- Reaches under a granite rail and carries two air pads that hold a sliding bridge down.
- Datum: rail's underside on its centreline, midway between the pads; x right, y along the rail, z up (mm).
- Pads: 60 across, 19 thick, on ball studs with M12 × 1 threads, at x 41, y ±180. Each pushes down with 620 N.
- Mounting: two blocks with undersides at z −22, x 102 to 122, |y| 95 to 215; M8 screws at x 112, |y| 110, 158 and 202.
- The table's side stands at x 8 and must not be touched.
- Limit switches look at z −28 from x 127, need metal 2 away, and must trip at y ±215.
- Cable chain end: M4 screws from below at x 68, y −5 and 15.
- 300 a year.

Pads at x 41 and blocks at x 102 make this a short cantilever. A 12 mm plate of 6061 is stressed to about 620 × 61 / (120 × 12²/6) = 13 MPa over a block's length. It bends some 0.04 mm, which is taken out when the studs are set.

The plate is laser-cut, 105 × 430 mm, then drilled and tapped. Its thickness gives the M12 × 1 studs a full 12 mm of thread, so each pad's height is set and locked from below. The inner edge at x 20 stays 12 mm clear of the table.

The outer edge at x 125 is also the limit switches' target, which saves separate flags. Its corners have only 2 mm radius, so the metal begins sharply at y ±215. The inner corners are rounded at 10 mm.

The model, in CadQuery:

```python
"""Keeper. Reaches under the rail, where its two pads hold the bridge down with 620 N each; its outer edge trips the limit switches.
The midpoint between the pads, the brief's y 0, lies at y 20 here; x and z are the brief's."""

import cadquery as cq

SIDES = (-1, 1)
STUD_M = 12
FOOT_ENDS = (-195, 235)
FOOT_MID = sum(FOOT_ENDS) / 2
FOOT_SPAN = 360
HOLD_X = 41
KEEPER_TOP = -22
KEEPER_SPAN = (20, 125)
BLOCK_X = 112
BLOCK_HOLES = (13, 57, 105)
PLATE_T = 12
KEEPER_LOW = KEEPER_TOP - PLATE_T
Y_CHAIN_X = 77
Y_CHAIN_END = 45
CLEAR = {3: 3.4, 4: 4.5, 5: 5.5, 6: 6.6, 8: 9, 10: 11, 12: 13.5}

HOLD_DOWN_PADS = [(HOLD_X, FOOT_MID + s * FOOT_SPAN / 2) for s in SIDES]
BLOCK_SCREWS_M = 8
KEEPER_SCREWS = [(BLOCK_X, end - s * y) for s, end in zip(SIDES, FOOT_ENDS) for y in BLOCK_HOLES]
SHOE_SCREWS_M = 4
SHOE_SCREWS = [(Y_CHAIN_X - 9, Y_CHAIN_END + y) for y in (-30, -10)]

(inner, outer), (front, rear) = KEEPER_SPAN, FOOT_ENDS
keeper = (
    cq.Workplane("XY", origin=(inner, front, KEEPER_LOW))
    .box(outer - inner, rear - front, PLATE_T, centered=False)
    .edges("|Z").edges("<X").fillet(10)
    .edges("|Z").edges(">X").fillet(2)
    .faces(">Z").workplane(origin=(0, 0, KEEPER_TOP))
    .pushPoints(HOLD_DOWN_PADS).hole(STUD_M)
    .faces(">Z").workplane(origin=(0, 0, KEEPER_TOP))
    .pushPoints(KEEPER_SCREWS).hole(CLEAR[BLOCK_SCREWS_M])
    .faces(">Z").workplane(origin=(0, 0, KEEPER_TOP))
    .pushPoints(SHOE_SCREWS).hole(SHOE_SCREWS_M)
)

result = keeper
```
